The user sets the lit field of a microscope by turning a ring round the lamp's collector, 30 degrees each way, with up to 10 N at its rim against the stop. The ring turns on an aluminium cup 66.6 mm across and rests on the cup's flange, the datum, 70 mm wide; a cap 73 mm wide closes the space 16.3 mm above. It must drive the iris's lever, a 2 mm round pin that sticks out radially 8.3 mm above the datum to 34.8 mm from the axis and is already in place when the ring is put on from above. Rooms are at 5 to 40 °C, surfaces are wiped with 70% ethanol, and 2,000 rings are needed a year.

A grip with a slot for the lever can come finished from one mould, so the ring is moulded in black ABS, about 3 mm thick.

It is 16 mm high, which leaves 0.3 mm under the cap. The bore narrows from 67.3 mm below to 66.9 mm at the top, so the core draws out downward. The tightest place has 0.15 mm all round the cup. Cooling from 20 to 5 °C takes 33.45 x (80 - 23) x 10⁻⁶ x 15 = 0.03 mm of that, so it still turns.

The lever's slot is open at the bottom, so the ring drops over the lever. It tapers for draft from 2.5 to 2.1 mm and has about 0.2 mm of play at the lever's height. It lies behind a land between two flutes, where at least 1.1 mm of wall remains. The lever takes about 11 N. Its round pin meets the slot's flat side only along a line 1.25 mm long, so the ABS gives way there, at about 40 MPa, until the contact is 11 / (1.25 x 40) = 0.22 mm wide. That dent is 0.22² / (8 x 1) = 0.006 mm deep, which hardly adds to the play.

Outside are 48 flutes, 0.6 mm deep. They run out through the smaller top end, so they too leave the mould straight.

CAD program (CadQuery, mm):

```python
"""Field ring."""

import math

import cadquery as cq

COLLECTOR_H = 18.5


def fluted(profile, rounding, count, width, depth, foot, tip):
    """A moulded knob or ring with round flutes from (r, z) foot out through the small end at tip."""
    r = (width**2 / 4 + depth**2) / (2 * depth)
    run, rise = tip[0] - foot[0], tip[1] - foot[1]
    knob = (
        cq.Workplane("XZ")
        .polyline(profile)
        .close()
        .revolve(360, (0, 0, 0), (0, 1, 0))
        .edges(">Z")
        .edges(cq.selectors.RadiusNthSelector(-1))
        .fillet(rounding)
    )
    flute = (
        cq.Workplane(cq.Plane(origin=(foot[0] + r - depth, 0, foot[1]), xDir=(0, 1, 0), normal=(run, 0, rise)))
        .circle(r)
        .extrude(math.hypot(run, rise) + 1)
        .val()
    )
    flutes = cq.Workplane("XY").polarArray(0, 180 / count, 360, count).eachpoint(lambda loc: flute.moved(loc))
    return knob.cut(flutes)


def iris_grip(height, lower, upper):
    top = 36.7 - 0.03 * height
    return fluted([(lower, 0), (36.7, 0), (top, height), (upper, height)], 0.5, 48, 2.6, 0.6, (36.7, 0.8), (top, height))


# takes the lever
slot = (
    cq.Workplane("XY")
    .moveTo(32.6, 0)
    .rect(5.2, 2.5)
    .workplane(offset=10)
    .moveTo(32.5, 0)
    .rect(5, 2.1)
    .loft(ruled=True)
)

grip = iris_grip(COLLECTOR_H - 2.5, 33.65, 33.45).cut(slot)

result = grip
```
